We need the bottom cover of a mini servo's case. Measure from the case centre, with depth counted down from the joint with the middle case; that outline is 28.6 x 13.6 mm, and four locating lugs 1.2 deep come down 1.0 mm inside its long sides, each 0.8 thick, at y −10.65 and −1.3.

Four 1.4 mm screws at x ±5.25, y ±12.75 go in from below; their heads, 2.7 x 1.16, bear at depth 5.4 and may not stand out. The motor, 12 round with flats 10 apart that face the long sides, at y −7.1, ends at depth 4.5, its rear bearing at 5.2 and its solder tags at 5.4. A circuit board, 11.5 wide, y −0.8 to 13 with both +y corners cut off by 3.1 x 3.1, has its underside at 0.3 and needs backing. The lead leaves through the +y wall at depth 4.2, in a rubber grommet 5.6 wide; its inner flange is 6.8 wide and 0.8 thick and must be kept from sliding inwards. The middle case closes the opening above depth 2.8.

The cover may reach to depth 9. Dry use, 200,000 a year.

A shallow tray does this job, and at 200,000 a year it is an injection moulding, in PA6-GF30, which is stiff under the screw heads. The motor's solder tags set the depth: with a 1 mm floor the cover is 6.6 deep.

The corners are recessed 1.2, which hides the 1.16 heads, and each recess has a roof 0.7 thick. Posts above them carry the clamping force straight up to the joint.

Ledges on the side walls end 0.1 below the board, so they back it without bending it. The pair at the lead end reaches further in and stands 0.8 from the wall, so it also traps the grommet's flange. A low pad, 4 across, stops 0.15 short of the motor's rear bearing and keeps the motor from backing out.

The lead's notch is open to the rim, so the grommet slides in with the lead already through it. Its sides lean 3°, because the mould's halves shut on each other there and would scuff on upright faces.

The part in CadQuery (millimetres):

```python
"""Bottom cover. z runs up from its underside: the joint with the middle case is at z = 6.6 (lower_seam), so depth is 6.6 - z.
upper_seam is the middle case's upper edge."""

import math
import cadquery as cq

width = 13.8
length = 28.8
corner_r = 0.8
draft = 0.5
lower_seam = 6.6
upper_seam = 19.6
wall, low_wall, inside_r = 1.0, 0.9, 0.3
screw_x, screw_y, post_r = 5.25, 12.75, 1.6  # corner posts round the case screws
screw_clear_d = 1.55
recess_r, recess_depth, recess_floor = 1.7, 1.2, 0.7  # corner recesses for the screw heads
boss_edge_r = 0.2
motor_centres, pin_centres, output_centres = 4.2, 5.25, 6.15
output_y = 8.5
long_pin_y = output_y - output_centres
short_pin_y = long_pin_y - pin_centres
motor_y = short_pin_y - motor_centres
deck_z = 17.9
deck_t = 0.8
pocket_play = 0.15
rib_t = 0.8
motor_l = 15.0
motor_nose_d = 4.0
motor_nose_l = 0.7
motor_z = deck_z - deck_t
board_front_y = -0.8
board_z = 6.3
board_ledge_x, board_play = 4.95, 0.1
board_ledge_y = board_front_y + rib_t / 2
lead_z = 2.4
grommet_w = 5.6
grommet_flange_t = 0.8
grommet_y = length / 2 - (upper_seam - lead_z) * math.tan(math.radians(draft)) - low_wall
notch_draft = 3  # of the sides of the bottom cover's notch, where the mould's halves shut on each other
screws = [(sx * screw_x, sy * screw_y) for sy in (1, -1) for sx in (1, -1)]


def slope(angle):
    return math.tan(math.radians(angle))


def level(z):
    return cq.Workplane("XY", origin=(0, 0, z))


def inset_at(z):
    """The case is widest at the upper seam and narrows by its draft."""
    return abs(z - upper_seam) * slope(draft)


def case_outline(z, inset=0.0):
    inset += inset_at(z)
    outline = (
        cq.Sketch()
        .rect(width - 2 * inset, length - 2 * inset)
        .vertices()
        .fillet(max(corner_r - inset, 2 * inside_r))
    )
    return level(z).placeSketch(outline)


def corner_blocks(z, r):
    """Four blocks that reach from r inside the screws out past the corners."""
    size = 8
    blocks = (
        cq.Sketch()
        .rarray(2 * (screw_x - r) + size, 2 * (screw_y - r) + size, 2, 2)
        .rect(size, size)
        .reset()
        .vertices()
        .fillet(r)
    )
    return level(z).placeSketch(blocks)


def side_ribs(z, inner_x, y, thick, outer_x=width / 2):
    """A pair of ribs that stand in from the side walls."""
    return level(z).center(0, y).rarray(inner_x + outer_x, 1, 2, 1).rect(outer_x - inner_x, thick)


def lead_notch(reach, top_z=lower_seam):
    """The notch from the floor to the rim of the bottom cover, as wide as the grommet at the lead's level"""
    floor_x, top_x = (grommet_w / 2 + (z - lead_z) * slope(notch_draft) for z in (wall, top_z))
    return (
        cq.Workplane("XZ", origin=(0, screw_y, 0))
        .polyline([(-floor_x, wall), (floor_x, wall), (top_x, top_z), (-top_x, top_z)])
        .close()
        .extrude(-reach)
    )


step_z, keeper_y = recess_depth + recess_floor, grommet_y - grommet_flange_t - (rib_t + 0.1) / 2

room = (
    case_outline(lower_seam, low_wall)
    .extrude(wall - lower_seam, taper=draft)
    .edges("<Z")
    .fillet(inside_r)
    .cut(corner_blocks(wall, post_r).extrude(lower_seam - wall, taper=draft))
    .cut(corner_blocks(wall, recess_r + recess_floor).extrude(step_z - wall))
)
for x, y in ((board_ledge_x - 0.05, board_ledge_y), (grommet_w / 2, keeper_y)):  # ledges under the board; the rear pair also keeps the grommet's flange
    room = room.cut(side_ribs(wall, x, y, rib_t + 0.1).extrude(board_z - board_play - wall, taper=draft))
# pad behind the motor's rear bearing
room = room.cut(
    level(wall)
    .center(0, motor_y)
    .circle(motor_nose_d / 2)
    .extrude(motor_z - motor_l - motor_nose_l - pocket_play - wall)
)

cover = (
    case_outline(lower_seam)
    .extrude(-lower_seam, taper=draft)
    .edges("<Z")
    .fillet(boss_edge_r)
    .cut(room)
    .cut(lead_notch(2 * wall))
    .cut(corner_blocks(0, recess_r).extrude(recess_depth))
    .cut(
        level(lower_seam)
        .pushPoints(screws)
        .circle(screw_clear_d / 2 + 0.02)
        .extrude(recess_depth - lower_seam, taper=draft)
    )
)

result = cover
```
